- One-piece seat and low back for a pool chair. Wet, bare-skinned bathers of up to 136 kg sit on it, and slide on from the side.
- Datum: corner of pan and back. The pan is level and the back leans 15° from upright.
- Pan screws, M6: 100 and 284 mm ahead of the corner, 85 mm to each side, into flat bearers.
- Three cross ribs under the pan can follow its underside out to 185 mm from the middle.
- Back screws, M6: 208 mm up the back, 58 mm to each side, into a 22 mm cross bar. A second such bar crosses just behind the back at 117 mm up.
- Room between the armrests: 550 mm, with a belt passing at each side.
- Chlorinated water and sun; 200 a year.

Skin contact asks for one smooth surface without joints, so I vacuum-form pan and back together in white ASA with a 6 mm wall. The tool's pull is tilted 40° from the pan's normal. Pan and back then slope 40° and 35° from the tool's base, and neither is a steep wall that would draw thin. The 6 mm must be left after forming: on a 40° slope a sheet thins to about cos 40° = 0.77 of its thickness, so it starts at 8 mm or more.

The seat is 430 mm wide, the pan 390 long and the back 266. The worst load is a transfer with all 1,335 N on one edge, 30 mm outside the ribs. Over about 300 mm of edge that gives 22 MPa.

The middle is flat across and the sides rise, which centres the bather. A 20 mm roll runs all round the rim, so no edge cuts into a thigh. The pan and the back meet in a 90 mm bend.

The screws are countersunk into the face. At the back the rim is notched 30 mm wide over both bars, so the back lies against its bar.

The part in FreeCAD (millimetres):

```python
"""Seat. The origin is the corner of pan and back, and z is the tool's pull, so the pan rises 40° toward its front at -x.

The hanger is the frame that carries the seat; in its places the pan is level.
"""

import math

import FreeCAD as App
import Part
from FreeCAD import Vector

SUNK_D = {6: 13.44, 8: 17.92}  # heads of ISO 10642
HANGER_DROP = 703
BEARER_T = 8
SEAT_BOLT_Y = 85
LAP_X = -276
FRONT_BEARER_X = -460
SEAT_T, SEAT_X, SEAT_LEAN, SEAT_PULL, SEAT_DRAFT = 6, -176, 15, 40, 3
SEAT_PAN_L, SEAT_BACK_L, SEAT_BEND = 390, 266, 90  # from the corner of pan and back
SEAT_Z = -HANGER_DROP + BEARER_T + SEAT_T
SEAT_W = 430
SEAT_SECTION = [(125, 0, 110), (250, 22, 0)]  # y, rise, radius
SEAT_ROLL, SEAT_CORNER, SEAT_SHOULDER = 20, 40, 135  # radii: the rim all round, the front corners, the back's arch
PAN_RIM, PAN_RIM_SLOPE, BACK_RIM, BEND_RIM = 8, 3, 18, 12  # the rim ends so far under the face, and deepens toward the front lip; at the bend, so far along the pull
BAR_NOTCH = (30, 4)  # the back's rim straddles both bars: width, and floor under the face
BAR_D = 22
BAR_UP = 208
BAR_TAP_Y = 58
REST_HUB = 23
REST_TAIL = 9
REST_TAIL_L = 92
RAISED_STOP = 86
STOP_FLAT = 1.5


def polar(length, degrees):
    return Vector(length * math.cos(math.radians(degrees)), length * math.sin(math.radians(degrees)), 0)


def heading(v):
    return math.degrees(math.atan2(v.y, v.x))


def runs(corners):
    """The straights and bends of an open path through corners (x, y, radius): (start, heading, length, turn) each."""
    points, out = [Vector(c[0], c[1], 0) for c in corners], []
    at = points[0]
    for k in range(1, len(points)):
        way = heading(points[k] - points[k - 1])
        turn = (heading(points[k + 1] - points[k]) - way + 180) % 360 - 180 if k + 1 < len(points) else 0
        back = corners[k][2] * math.tan(math.radians(abs(turn) / 2))
        end = points[k] - polar(back, way)
        out.append((at, way, (end - at).Length, 0))
        if turn:
            out.append((end, way, corners[k][2] * math.radians(abs(turn)), turn))
            at = points[k] + polar(back, way + turn)
    return out


def station(run, share, aside=0):
    """The point at that share of a run, set aside to its left."""
    start, way, length, turn = run
    if not turn:
        return start + polar(length * share, way) + polar(aside, way + 90)
    r = length / math.radians(turn)
    return start + polar(r, way + 90) + polar(aside - r, way + 90 + turn * share)


def track(path, aside=0):
    edges = []
    for run in path:
        if run[3]:
            curve = Part.Arc(*(station(run, s, aside) for s in (0, 0.5, 1)))
        else:
            curve = Part.LineSegment(station(run, 0, aside), station(run, 1, aside))
        edges.append(curve.toShape())
    return edges


def spot(x=0, y=0, z=0, tilt=0):
    """The place at a point, tilted about y."""
    return App.Placement(Vector(x, y, z), App.Rotation(Vector(0, 1, 0), tilt))


SEAT = spot(SEAT_X, 0, SEAT_Z, -SEAT_PULL)  # on the hanger


def on_back(up, out=0):
    """A point of the hanger, up the seat's back from its corner and out in front of it."""
    return Vector(SEAT_X, SEAT_Z, 0) + polar(up, 90 - SEAT_LEAN) + polar(out, 180 - SEAT_LEAN)


TAIL_TAPER = math.degrees(math.asin((REST_HUB - REST_TAIL) / REST_TAIL_L))


def flank(along, side, half):
    """The centre of a stop, half thick, that lies against the armrest's tail, its end below the pivot, from that pivot.
    The back's upper bar is the pivot, and the lower bar is such a stop."""
    return Vector(0, -along, 0) + polar(REST_HUB - along * math.sin(math.radians(TAIL_TAPER)) + half, side * (90 - TAIL_TAPER) - 90)


LOW_BAR = flank(RAISED_STOP, -1, BAR_D / 2 - STOP_FLAT)


def pulled(point):
    """A point of the side view, from the corner of pan and back, as it lies when the seat's pull points up."""
    return App.Rotation(Vector(0, 0, 1), -SEAT_PULL).multVec(point)


def seat_across():
    return runs([*((-y, h, r) for y, h, r in SEAT_SECTION[::-1]), *SEAT_SECTION])


def seat_outline(height):
    """The outline of the seat's drafted sides at that height."""
    slope, out = math.tan(math.radians(SEAT_DRAFT)), SEAT_ROLL / math.cos(math.radians(SEAT_DRAFT))
    front = pulled(Vector(SEAT_ROLL - SEAT_PAN_L, -SEAT_ROLL, 0))
    top = pulled(on_back(SEAT_BACK_L - SEAT_ROLL, -SEAT_ROLL) - on_back(0))
    half = [
        (front.x - front.y * slope - out, SEAT_W / 2 + front.y * slope, SEAT_CORNER + front.y * slope),
        (top.x + top.y * slope + out, SEAT_W / 2 - top.y * slope, SEAT_SHOULDER),
    ]
    middle = (half[0][0], 0, 0)
    path = runs([middle, *((x, -y, r) for x, y, r in half), *half[::-1], middle])[1:-1]
    inset = height * slope
    lip = Part.LineSegment(station(path[-1], 1, inset), station(path[0], 0, inset)).toShape()
    wire = Part.Wire(track(path, inset) + [lip])
    wire.translate(Vector(0, 0, height))
    return wire


def seat_body():
    """All that lies under the seat's face, along its pull."""
    side_view = [
        (Vector(-SEAT_PAN_L - 100, 0, 0), 0),
        (Vector(0, 0, 0), SEAT_BEND),
        (polar(SEAT_BACK_L + 100, 90 - SEAT_LEAN), 0),
    ]
    path = runs([(pulled(p).x, pulled(p).y, r) for p, r in side_view])
    start, way = path[0][0], polar(1, path[0][1])
    upright = App.Placement(Vector(0, 0, 0), App.Rotation(Vector(1, 0, 0), 90))
    spine = Part.Wire(track(path)).transformed(upright.toMatrix())
    square = App.Placement(
        Vector(start.x, 0, start.y),
        App.Rotation(Vector(0, 1, 0), Vector(-way.y, 0, way.x), Vector(way.x, 0, way.y)),
    )
    across = Part.Wire(track(seat_across())).transformed(square.toMatrix())
    dish = spine.makePipeShell([across], False, False)

    block = Part.makeLoft([seat_outline(0), seat_outline(SEAT_PAN_L)], True, True)
    pieces = block.generalFuse([dish])[0]
    body = min(pieces.Solids, key=lambda s: s.CenterOfMass.z)
    sides = [face for face in body.Faces if min(v.Z for v in face.Vertexes) < 1]
    rim = [edge for edge in body.Edges if sum(any(edge.isSame(e) for e in face.Edges) for face in sides) == 1]
    return body.makeFillet(SEAT_ROLL, rim).Solids[0]


PAN_TRIM = spot(tilt=SEAT_PULL) * spot(z=-PAN_RIM, tilt=-PAN_RIM_SLOPE)
BACK_TRIM = spot(tilt=SEAT_PULL + SEAT_LEAN - 90) * spot(z=-BACK_RIM)
BAR_NOTCHES = (BAR_UP, BAR_UP + LOW_BAR.dot(polar(1, 90 - SEAT_LEAN)))


def seat_bolts():
    """Places of the bolts on the seat's face, on the hanger: four in the pan, two in the back."""
    pan = [spot(x, s * SEAT_BOLT_Y, SEAT_Z) for x in (LAP_X, FRONT_BEARER_X) for s in (-1, 1)]
    return pan + [spot(on_back(BAR_UP).x, s * BAR_TAP_Y, on_back(BAR_UP).y, SEAT_LEAN - 90) for s in (-1, 1)]


def seat_shell():
    body = seat_body()
    opening = min(body.Faces, key=lambda f: f.CenterOfMass.z)
    return body.makeThickness([opening], -SEAT_T, 0.0001, True)


seat = seat_shell()

below = Part.makeBox(2000, 2000, 1000, Vector(-1000, -1000, -1000))
for trim in (PAN_TRIM, BACK_TRIM, spot(z=BEND_RIM)):
    seat = seat.cut(below.transformed(trim.toMatrix()))

notch_w, notch_l, notch_h = BAR_NOTCH[0], SEAT_W / 3, 2 * (BACK_RIM - BAR_NOTCH[1])
notch = Part.makeBox(notch_w, notch_l, notch_h, Vector(-notch_w / 2, -notch_l / 2, -notch_h / 2))
for up in BAR_NOTCHES:
    for s in (-1, 1):
        seat = seat.cut(notch.transformed((BACK_TRIM * spot(up, s * SEAT_W / 2)).toMatrix()))

hole = Part.makeCylinder(3.3, 4 * SEAT_T, Vector(0, 0, -2 * SEAT_T))
sink = Part.makeCone(0, SUNK_D[6] / 2 + 1, SUNK_D[6] / 2 + 1, Vector(0, 0, -SUNK_D[6] / 2))
for place in seat_bolts():
    matrix = (SEAT.inverse() * place).toMatrix()
    seat = seat.cut(hole.transformed(matrix))
    seat = seat.cut(sink.transformed(matrix))

result = seat
Part.show(result)
```
